Between a humanoid's chest frame and its outer chest shells sits an inner shell round the left shoulder. The outer shells are screwed to it. 20 a year.

Datum: the waist's roll axis at the robot's middle; x left, y rearward, z up.

- Frame: M4 threads in a face at x = 118, at (y, z) = (-15, 160) and (40, 160); one more in a deck at z = 339, at (x, y) = (86, 14).
- Shoulder axis: y = -5, z = 277. A dish 140 mm in diameter turns on it, and the arm sweeps a ball of 94 mm radius about x = 237. The arm's aluminium bracket passes through the dish and turns with it; from x = 120 outward its corners sweep a radius of 70.9 mm.
- Outer shells, 3 mm thick, take 4.8 mm tapping screws: front at (y, z) = (-44, 153), (-44, 123), (-41, 96); rear at (84, 160), (74, 104); top at (x, y) = (100, 56), (44, 84).
- A battery drawer slides out forward. Its front reaches x = 118 up to z = 230, and narrows from there to x = 55 at z = 301.
- A 20 mm lifting post stands at (112, 24).
- A neck collar rises through the shells from z = 316. Where it passes them it is up to 138 mm wide and reaches from y = -99 to 57.
- A stop button sits in the rear outer shell at (x, z) = (0, 296). Its seat there is 38 mm in diameter and reaches in to y = 109.
- A mirrored shell meets it at x = 0.

The shape follows from what moves near it. I sinter it from PA12, then smooth and paint it, because the part round the armhole stays visible.

The wall is 2.5 mm and lies 3.6 mm under the outer skin, so the 3 mm outer shells pass over it with 0.6 mm to spare. Round the shoulder a short horn stands out. Its bore of 145 mm clears the turning dish by 2.5 mm all round and the bracket's corners by 1.6 mm, and a hollow of 95.5 mm radius clears the arm by over 1 mm. Both need that room: sintering can put the shell out by 0.3 mm, its M4 screws in 4.5 mm holes let it shift by another 0.25 mm, and paint takes up some more. A bore of 143 mm would leave the corners only 0.6 mm, and a hollow of 94.5 mm radius would leave the arm no more than 0.5 mm, so bracket and arm might rub.

The frame lies deep inside, so three wells reach in from the skin. Each has a 3 mm floor for an M4 screw and an 8.5 mm way for its head and key.

Seven bosses take the outer shells' screws. They hang inward from the wall, so no screw needs a nut behind it.

The front is cut back for the battery drawer, which can then come out with this shell in place. A 21.5 mm hole passes the lifting post.

CAD program (build123d, mm):

```python
"""Left cowl."""

import math
from functools import cache
from types import SimpleNamespace as Sizes
from build123d import *

LEFT, RIGHT = 1, -1
SHELL, SEAM = 2.5, 0.5  # wall of the shells and the gap between them
CLEAR = {2: 2.4, 2.5: 2.9, 3: 3.4, 4: 4.5, 5: 5.5, 6: 6.6, 8: 9}
PILOT = {2.2: 1.7, 2.9: 2.3, 4.2: 3.3, 4.8: 3.8}
WAIST_Z = 1095
SHOULDER_X, SHOULDER_Y, SHOULDER_Z = 237, -5, 1372
X = Vector(1, 0, 0)
Z = Vector(0, 0, 1)
OUT = Rot(0, 90, 0)
LARGE = Sizes(
    name="Large", d=108, ring_r=55, wall=12, gap=2, pilot=86, mount_circle=97, mount_screw=4, mount_count=8, mount_length=25,
    output=80, output_r=42, spigot=50, output_circle=70, output_screw=6, output_count=8, output_depth=12, dowel=5,
    ratio=80, gear_end=24, register=86, register_end=34, wave=64, wave_from=22, cable_bore=15, tube=18, shaft_bore=20, collar=28.5,
    bearing="6805", journal=25, race=28.8, seat=37, width=7, lip=33, boss=42, front_bearing=40, boss_end=49.5, rear_bearing=61.5, spring_gap=1.5,
    floor=36, stator=90, air_gap=58, stack_from=40.5, stack_to=56.5, winding=4, rotor_bore=45, rib_end=38, housing_end=63, root=95,
    brake=68, brake_circle=56, brake_from=63.5, brake_end=77.5,
    board_at=80, board=86, board_circle=78, board_screw=2.5, room=90, lid_at=86, length=88, tie_screw=4, tie_length=35, tie_depth=10, output_length=16,
    relief_r=37.5, relief_width=12, lead_hole=7, phase_pitch=14, wire_hole=3, rotor_ring=62,
    socket=(16, 20, 8), socket_r=40, socket_axis=4.5, plug=(12, 8, 6), tail_hole=8,
    grams=dict(ring=480, output=290, wave=114, stator=230, rotor=70, brake=170, disc=20))
CHEST_ROWS = ((58, 0, 146, -108, 105, 2.2), (109, 0, 169, -123, 125, 2.2), (155, 0, 184, -129, 133, 2.2), (215, 0, 190, -130, 135, 2.3),
              (272, 0, 189, -124, 130, 2.3), (315, 0, 180, -116, 118, 2.4), (338, 0, 165, -99, 102, 2.4), (356, 0, 138, -72, 88, 2.3),
              (375, 0, 108, -52, 78, 2.2), (396, 0, 64, -35, 62, 2))
YOKE_ROWS = ((320, 0, 176, -113, 119, 2.45), (344, 0, 157, -93, 104, 2.45), (362, 0, 136, -70, 91, 2.4), (377, 0, 110, -49, 79, 2.3), (387, 0, 82, -32, 68, 2.2), (393, 0, 50, -14, 52, 2))
COWL_UNDER = 3.6
BREAST_STUDS, BACK_STUDS, YOKE_STUDS = ((-44, 153), (-44, 123), (-41, 96)), ((84, 160), (74, 104)), ((100, 56), (44, 84))
HORN, RECESS_R = ((80, 135), (76, 175)), 72.5  # the arm bracket's corners turn in the recess
SHOULDER_RISE, SHOULDER_FACE = SHOULDER_Z - WAIST_Z, 120
FRAME_X, FRAME_FRONT, FRAME_LOW, FRAME_TOP = SHOULDER_FACE - LARGE.gap - LARGE.wall / 2, -62, 137, 333
DECK = 6
DECK_TOP = FRAME_TOP + DECK
PANEL_SCREWS = (150, 222)
COWL_WELLS = ((-15, 160), (40, 160))
COWL_POST = (86, 14)
LIFT_Y = 24
LIFT_POST = (20, 28)
DRUM_SWING = 95.5  # room for the drum in the armpit


def belt(*wheels):
    """A face whose edge runs anticlockwise round wheels (u, v, r): a negative r is a hollow, 0 a sharp corner."""
    runs = []
    for a, b in zip(wheels, wheels[1:] + wheels[:1]):
        span = Vector(b[:2]) - Vector(a[:2])
        out = span.normalized().rotate(Axis.Z, -math.degrees(math.acos((a[2] - b[2]) / span.length)))
        runs.append((Vector(a[:2]) + out * a[2], Vector(b[:2]) + out * b[2]))
    edges = []
    for (came, end), (start, on) in zip(runs[-1:] + runs, runs):
        if (start - end).length > 1e-6:
            edges.append(Edge.make_tangent_arc(end, end - came, start))
        edges.append(Edge.make_line(start, on))
    return Face(Wire(edges))


def contour(*corners):
    """A face through corners (u, v); a third number rounds that corner."""
    if sum(a[0] * b[1] - a[1] * b[0] for a, b in zip(corners, corners[1:] + corners[:1])) < 0:
        corners = corners[::-1]
    wheels = []
    for before, here, after in zip(corners[-1:] + corners, corners, corners[1:] + corners[:1]):
        p, r = Vector(here[:2]), here[2] if len(here) > 2 else 0
        a, b = (Vector(before[:2]) - p).normalized(), (Vector(after[:2]) - p).normalized()
        centre = p + (a + b) * (r / a.cross(b).length) if r else p
        wheels.append((centre.X, centre.Y, math.copysign(r, b.cross(a).Z)))
    return belt(*wheels)


def along_y(face, y0=-300, y1=300):
    return Solid.extrude(Plane.XZ.offset(-y0) * face, (0, y1 - y0, 0))


def along_z(face, z0, z1):
    return Solid.extrude(Plane.XY.offset(z0) * face, (0, 0, z1 - z0))


def block(x0, x1, y0, y1, z0, z1):
    return Solid.make_box(abs(x1 - x0), y1 - y0, z1 - z0, Plane((min(x0, x1), y0, z0)))


def rod(place, d, z0, z1):
    return Solid.make_cylinder(d / 2, z1 - z0, Plane((0, 0, z0))).moved(place)


def spun(*corners):
    """A solid of revolution about z through corners (r, z); a third number chamfers that corner."""
    points = []
    for before, here, after in zip(corners[-1:] + corners, corners, corners[1:] + corners[:1]):
        p = Vector(here[0], 0, here[1])
        points += [p + (Vector(q[0], 0, q[1]) - p).normalized() * here[2] for q in (before, after)] if len(here) > 2 else [p]
    return Solid.revolve(Face(Wire.make_polygon(points)), 360, Axis.Z)


def cut(*tools):
    add(list(tools), mode=Mode.SUBTRACT)


def keep(tool):
    add(tool, mode=Mode.INTERSECT)


def handed(part, side):
    return part if side == LEFT else mirror(part, about=Plane.YZ)


def evenly(rows, count):
    """Rows at even steps, on curves that pass through the given ones and never overshoot them."""
    steps = [math.hypot(b[0] - a[0], max(abs(v - u) for u, v in zip(a[1:5], b[1:5]))) for a, b in zip(rows, rows[1:])]
    rates = [[(v - u) / h for u, v in zip(a, b)] for a, b, h in zip(rows, rows[1:], steps)]
    slopes = [rates[0], *([2 * p * q / (p + q) if p * q > 0 else 0 for p, q in zip(a, b)] for a, b in zip(rates, rates[1:])), rates[-1]]
    out = []
    for i in range(count):
        s, k = i * sum(steps) / (count - 1), 0
        while k < len(steps) - 1 and s > steps[k]:
            s, k = s - steps[k], k + 1
        t, h = s / steps[k], steps[k]
        out.append([(1 + 2 * t) * (1 - t) ** 2 * a + t * (1 - t) ** 2 * h * p + t * t * (3 - 2 * t) * b + t * t * (t - 1) * h * q
                    for a, b, p, q in zip(rows[k], rows[k + 1], slopes[k], slopes[k + 1])])
    return out


def girth(z, x, half, front, rear, full, egg=0):
    """The closed outline of one row, in a left and a right half."""
    points = []
    for k in range(24):
        c, s = -math.sin(k * math.pi / 12), math.cos(k * math.pi / 12)
        r = (abs(c) ** full + abs(s) ** full) ** (-1 / full)
        points.append(Vector(x + half * r * c * (1 - egg * r * s), (front + rear) / 2 + (rear - front) / 2 * r * s, z))
    return Wire([Edge.make_spline(half, tangents=[X * way * abs(half[1].X - x), -X * way * abs(half[-2].X - x)], parameters=list(range(13)), scale=False)
                 for half, way in ((points[:13], -1), (points[12:] + points[:1], 1))])


@cache
def skin(rows, under=0, count=14):
    """The smooth solid through the rows, or the one that lies so far under its surface."""
    rows, sections = evenly(rows, count), []
    for k, (z, x, half, front, rear, *shape) in enumerate(rows):
        a, b = rows[max(k - 1, 0)], rows[min(k + 1, count - 1)]
        slopes = [way * (b[i] - a[i]) / (b[0] - a[0]) for i, way in ((2, 1), (3, -1), (4, 1))]
        rise = under * math.sin(math.atan(sum(slopes) / 3))
        grow = [slope * rise - under * math.hypot(1, slope) for slope in slopes]
        sections.append(girth(z + rise, x, half + grow[0], front - grow[1], rear + grow[2], *shape))
    return Solid.make_loft(sections)


def on_skin(solid, start, way):
    """Where a line first meets a skin, with z pointing out of it."""
    point, normal = min(solid.find_intersection_points(Axis(start, way)), key=lambda hit: (hit[0] - Vector(start)).length)
    return Plane(point, z_dir=normal).location


def across(x, points):
    """Places at x for points (y, z), with z pointing to +x."""
    return [Pos(x, y, z) * OUT for y, z, *_ in points]


def mirrored(points):
    return [(side * x, *rest) for x, *rest in points for side in (-1, 1)]


def frame_points(heights, way=1):
    return mirrored([(FRAME_X, way * z) for z in heights])


@cache
def chest_studs(which):
    """Where the screws of the breastplate, the back plate or the yoke stand on the left side."""
    if which == "yoke":
        return [on_skin(skin(YOKE_ROWS), (x, y, 500), -Z) for x, y in YOKE_STUDS]
    return [on_skin(skin(CHEST_ROWS), (300, y, z), -X) for y, z in (BREAST_STUDS if which == "breast" else BACK_STUDS)]


def stud_bosses(places, d, depth, reach):
    """In the inner piece: a boss with a pilot hole."""
    add([rod(place, 2.2 * d, -reach, -depth) for place in places])
    cut(*(spun((0, 0), (1.2 * d, 0), (1.2 * d, -depth), (PILOT[d] / 2, -depth), (PILOT[d] / 2, -reach - 1), (0, -reach - 1)).moved(place) for place in places))


def collar_hole():
    return along_z(Face(girth(0, 0, 70.5, -101, 60, 2.2)), 314.5, 480)


def lift_ways():
    return [rod(Pos(x, y), LIFT_POST[0] + 3 * SEAM, DECK_TOP, 420) for x, y in frame_points([LIFT_Y])]


def drawer_way():
    """Behind the breastplate the cowls leave room for the battery's drawer to slide out."""
    edge = FRAME_X + LARGE.wall / 2 + 2
    return along_y(contour((0, FRAME_LOW - 4), (edge, FRAME_LOW - 4, 6), (edge, PANEL_SCREWS[1] + 11, 6), (70, 290), (0, 290)), -200, FRAME_FRONT)


@cache
def make_cowl(side=LEFT):
    """The green inner shell round one shoulder; breastplate, back plate and yoke are screwed to it."""
    if side == RIGHT:
        return handed(make_cowl(LEFT), side)
    axis, face = Pos(0, SHOULDER_Y, SHOULDER_RISE) * OUT, FRAME_X + LARGE.wall / 2
    wells = across(face, COWL_WELLS) + [Pos(*COWL_POST, DECK_TOP)]
    swing = lambda r: Solid.make_sphere(r).moved(Pos(SHOULDER_X, SHOULDER_Y, SHOULDER_RISE) * OUT)
    with BuildPart() as cowl:
        add(skin(CHEST_ROWS, COWL_UNDER))
        add(spun((0, HORN[0][1]), HORN[0], (*HORN[1], 2), (0, HORN[1][1])).moved(axis))
        cut(skin(CHEST_ROWS, COWL_UNDER + SHELL).cut(rod(axis, 2 * (RECESS_R + SHELL), HORN[0][1] + 2, 250), swing(DRUM_SWING + SHELL), *(rod(well, 13, 0, 99) for well in wells)))
        keep(along_y(contour((SEAM / 2, 304), (92, 304, 20), (100, 200, 40), (122, 84), (220, 84), (220, 420), (SEAM / 2, 420))))
        cut(rod(axis, 2 * RECESS_R, face, 250), swing(DRUM_SWING), collar_hole(), block(-1, 30, 60, 150, 280, 322), drawer_way(), *lift_ways())
        for well in wells:
            cut(rod(well, 8.5, 3, 120), rod(well, CLEAR[4], 0, 3))
        stud_bosses(chest_studs("breast") + chest_studs("back"), 4.8, COWL_UNDER - 0.2, 17)
        stud_bosses(chest_studs("yoke"), 4.8, COWL_UNDER - 0.2, 22)
    return cowl.part


result = make_cowl(LEFT)
```
